When a 5.4 t generator set hangs from its single hook, each of two lifting columns pulls on the skid through this seat, and because the set hangs tilted, one outer bolt can pull with 62 kN. The column's 20 mm foot lies on the skid's top face and has three M16 x 40 bolts at 70 mm pitch, 60 mm in from the skid's outer face. Below it the rail is a folded 6 mm mild-steel channel whose top is cut away from 35 mm inward, over a length of 219 mm; two 8 mm gussets stand there 218 mm apart, reach 85 mm in from the outer face and leave 118 mm of height under the top plate. The skid lives outdoors, and 600 seats are needed a year.

The seat must give three M16 bolts a sound thread and lead 62 kN into thin plate. Tapped straight into 6 mm plate, an M16 would have three turns.

I use a 50 mm square bar of S235, sawn 218 mm long to fill the space between the gussets and welded to them and to the rail. Its top is flush with the skid, so the column's foot lies flat. Set against the edge of the cut-out, the bar runs from 35 to 85 mm in, which puts the bolt line at 60 mm in its middle.

The outer bolt pulls 39 mm from a gusset. As a beam between the gussets the bar sees 62 kN x 39 x 179 / 218 = 1,985 N m. Across the tapped hole its modulus is 34 x 50² / 6 = 14,170 mm³, which gives 140 MPa against a yield of 215 at this thickness.

The bolts reach 20 mm in, 1.25 diameters. The holes go right through, so taps clear their chips and water drains.

The model, in OpenSCAD:

```openscad
// Column seat. The origin is in the middle of the bar's underside,
// 60 mm in from the skid's outer face and 50 mm below its top; z points up.

$fn = 96;

COLUMN = [-273, -55];
COLUMN_BOLT_XS = [-70, 0, 70];
COLUMN_SEAT_BAR = 50;
COLUMN_W = COLUMN[1] - COLUMN[0];

w = COLUMN_W;
h = COLUMN_SEAT_BAR;
t = COLUMN_SEAT_BAR;
d = 16;
eps = 0.01;

module drill(xs, d, depth) {
    for (x = xs)
        translate([x, 0, -eps])
            cylinder(d = d, h = depth + 2 * eps);
}

difference() {
    translate([-w / 2, -h / 2, 0])
        cube([w, h, t]);
    drill(COLUMN_BOLT_XS, d, t);
}
```
